This part holds two sockets in the female end of a hand-coupled, two-pole sealed cable connector. 5,000 a year. Distances run back from its front face.

- Mating shell: bore 10.8 mm narrowing to 10.67, 7.05 deep; the front face stops on its floor. Key 1.4 wide, reaching in to 4.1 mm radius, 6.55 long from the floor, a quarter turn from the line of the pins.
- O-ring, 10 x 2 mm, squeezed about a quarter between this part and the shell's rim.
- Sockets 5.6 mm apart: tips at 1, collar fronts at 13.5. Fingers 2.4 mm, needing room to spread; press seats 2.8 x 3; collars 3.9. Pins are 1.5 mm.
- Captive nut, put on from behind: lip bore 12.9, inside 15.2 at the lip; its thread, 14.65 inside, must pass the flange; it pulls at 10.5.
- Soft boot: starts at 20, shuts on a 12.5 mm neck, grips the last 5 mm against 50 N and twist.
- Sealant fills the tail from behind; trapped air must stay off the sockets.
- Wet, -10 to 70 °C.

The shell's floor is the stop, so nose length sets the squeeze. The ring's cord thins to 1.95 mm on a 10.6 mm nose; 8.5 mm of nose less 7.05 mm of bore leaves 1.45 mm, which is 26%.

I mould it in PA6-GF30 V0, with a front slide so that no seam crosses the seal face. The nose has 0.6° of draft. Its keyway, 1.6 mm wide, stops 1.45 mm short of the flange and leaves the squeezed ring an unbroken seat. The 14.2 mm flange is 2 mm thick, which puts its back at 10.5 for the nut.

The sockets press into 2.77 mm holes from a cup in the tail. Ahead of the seats the holes stay wide for the fingers, then close to 2 mm entries. Two wells in the cup's floor collect air, 1.4 mm clear of the seats; the one under the keyway is shorter. A groove 0.4 mm deep locks the boot, and two ribs across it stop twist.

CAD program (CadQuery, mm):

```python
"""Female insulator. z runs forward along the axis, with the front face at 20: a distance back from that face is 20 - z. The keyway is at +y."""

import math
import cadquery as cq

DRAFT = 0.6
SLOPE = math.tan(math.radians(DRAFT))
FACE_Z = 20  # the front face, at the tip of the nose
CONTACT_X = 2.8
NOSE_D = 10.6
KEYWAY_W, KEYWAY_R = 1.6, 3.8
RING_SQUEEZED = 1.45  # what is left for the ring when the nose meets the shell's floor: 26% squeeze, 15% at least
NECK_D = 12.5
TAIL_Z = -5
CUP_D = 10
FEMALE_CUP_Z = 6.5
LOCK_Z, LOCK_W, LOCK_DEPTH, LOCK_RIB = -2.5, 2, 0.4, 2  # the groove that the overmould fills
HOLE_D, HOLE_LEAD = 2.77, 0.1  # the contacts' seats
WELL_D, WELL_Y = 2.4, 2.9  # two core-outs in the cup's floor, which take the shut-in air away from the contacts
FEMALE_WELL_ZS = (11.5, 17.5)
SEAT_Z = 11.5  # the flange's sealing face
FLANGE_D, FLANGE_T = 14.2, 2
ENTRY_D, ENTRY_L = 2, 0.7  # the pins pass these holes with more play than the nose has
FLOOR_Z = SEAT_Z + RING_SQUEEZED  # the keyway's end, level with the shell's rim when mated
SHANK_L = 3


def contacts(z):
    return cq.Workplane("XY", origin=(0, 0, z)).pushPoints([(CONTACT_X, 0), (-CONTACT_X, 0)])


def cup_r(z):
    return CUP_D / 2 - (z - TAIL_Z) * SLOPE


flange_z, fingers_z = SEAT_Z - FLANGE_T, FEMALE_CUP_Z + SHANK_L

# Cup, neck, flange and nose
insulator = (
    cq.Workplane("XZ")
    .polyline([
        (0, FEMALE_CUP_Z),
        (cup_r(FEMALE_CUP_Z), FEMALE_CUP_Z),
        (CUP_D / 2, TAIL_Z),
        (NECK_D / 2, TAIL_Z),
        (NECK_D / 2, flange_z),
        (FLANGE_D / 2, flange_z),
        (FLANGE_D / 2, SEAT_Z),
        (NOSE_D / 2, SEAT_Z),
        (NOSE_D / 2 - (FACE_Z - SEAT_Z) * SLOPE, FACE_Z),
        (0, FACE_Z),
    ])
    .close()
    .revolve(360, (0, 0, 0), (0, 1, 0))
)
insulator = insulator.faces(">Z").edges().fillet(0.4)
insulator = (
    insulator.edges()
    .filter(lambda e: e.geomType() == "CIRCLE" and abs(e.radius() - NOSE_D / 2) < 0.01)
    .fillet(0.4)
)

# A broken groove that locks the overmould against pull and twist
lock = (
    cq.Workplane("XY", origin=(0, 0, LOCK_Z))
    .circle(NECK_D)
    .circle(NECK_D / 2 - LOCK_DEPTH)
    .extrude(LOCK_W / 2, both=True)
    .cut(cq.Workplane("XY", origin=(0, 0, LOCK_Z)).box(2 * NECK_D, LOCK_RIB, LOCK_W))
)
insulator = insulator.cut(lock)

# The nose's keyway
keyway = (
    cq.Workplane("XY", origin=(0, KEYWAY_R + NOSE_D / 4, FACE_Z))
    .placeSketch(cq.Sketch().rect(KEYWAY_W, NOSE_D / 2).vertices().fillet(0.4))
    .extrude(FLOOR_Z - FACE_Z, taper=DRAFT)
)
insulator = insulator.cut(keyway)

# The core-outs in the cup's floor
for y, end in zip((WELL_Y, -WELL_Y), FEMALE_WELL_ZS):
    well = (
        cq.Workplane("XY", origin=(0, y, FEMALE_CUP_Z))
        .circle(WELL_D / 2)
        .extrude(end - FEMALE_CUP_Z, taper=DRAFT)
    )
    insulator = insulator.cut(well)

# The contacts' seats, with their lead-ins, and the pins' entries
lead_angle = math.degrees(math.atan(0.5))
insulator = (
    insulator
    .cut(contacts(FEMALE_CUP_Z).circle(HOLE_D / 2).extrude(SHANK_L))
    .cut(contacts(FEMALE_CUP_Z).circle(ENTRY_D / 2).extrude(FACE_Z - FEMALE_CUP_Z))
    .cut(contacts(FEMALE_CUP_Z).circle(HOLE_D / 2 + HOLE_LEAD).extrude(2 * HOLE_LEAD, taper=lead_angle))
)

# room for the fingers; its wall stops them before they are overbent
fingers = contacts(fingers_z).circle(HOLE_D / 2).extrude(FACE_Z - ENTRY_L - fingers_z, taper=DRAFT)
insulator = insulator.cut(fingers)

result = insulator
```
